Our rear access flap is a skin of 2 mm aluminium, too limp by itself at this length. It needs a stiffener along the inside, between the two end ribs, whose facing sides are 2,554 mm apart.

The flap weighs about 16 kg and is held open by gas springs at its ends. Two stiffeners share it, so count on 80 N spread over the length of each. An open flap may sag by 20 mm; shut, it lies on the frame. The stiffener may stand no more than 30 mm in from the skin, because cables and conveyors are close behind. It becomes part of the painted flap for good, and every kilogram has to be lifted by hand. 300 a year.

A closed section gives the most stiffness for its weight, and standard hollow bar only needs sawing. I choose 6063 in 25 x 25 x 2 mm. It can be welded to the aluminium skin and ribs, and stands 25 mm in.

Taken alone, as a beam between the ribs, it bends with 80 × 2,554 / 8 = 25.5 Nm, or 21 MPa. That leaves room for the strength lost at the welds. The sag is 5WL³/384EI, about 16 mm, without any help from the skin. That is inside the 20 mm, though not by much.

The tube weighs 1.2 kg. It is cut square to 2,554 mm, so that it fills the space from rib to rib, and has no holes or other work.

The model, in CadQuery:

```python
"""Cover tube."""

import cadquery as cq

COVER_RIB = (1277, 1285)
COVER_TUBE = (25, 25, 2)


def tube(plane, size, length):
    """A hollow section (width, height, wall) from the plane on."""
    width, height, wall = size
    outside = cq.Sketch().rect(width, height).vertices().fillet(1.5 * wall)
    inside = cq.Sketch().rect(width - 2 * wall, height - 2 * wall).vertices().fillet(0.5 * wall)
    bore = plane.placeSketch(inside).extrude(length, combine=False)
    return plane.placeSketch(outside).extrude(length, combine=False).cut(bore)


def make_cover_tube():
    plane = cq.Workplane("YZ", origin=(-COVER_RIB[0], 0, COVER_TUBE[1] / 2))
    return tube(plane, COVER_TUBE, 2 * COVER_RIB[0])


result = make_cover_tube()
```
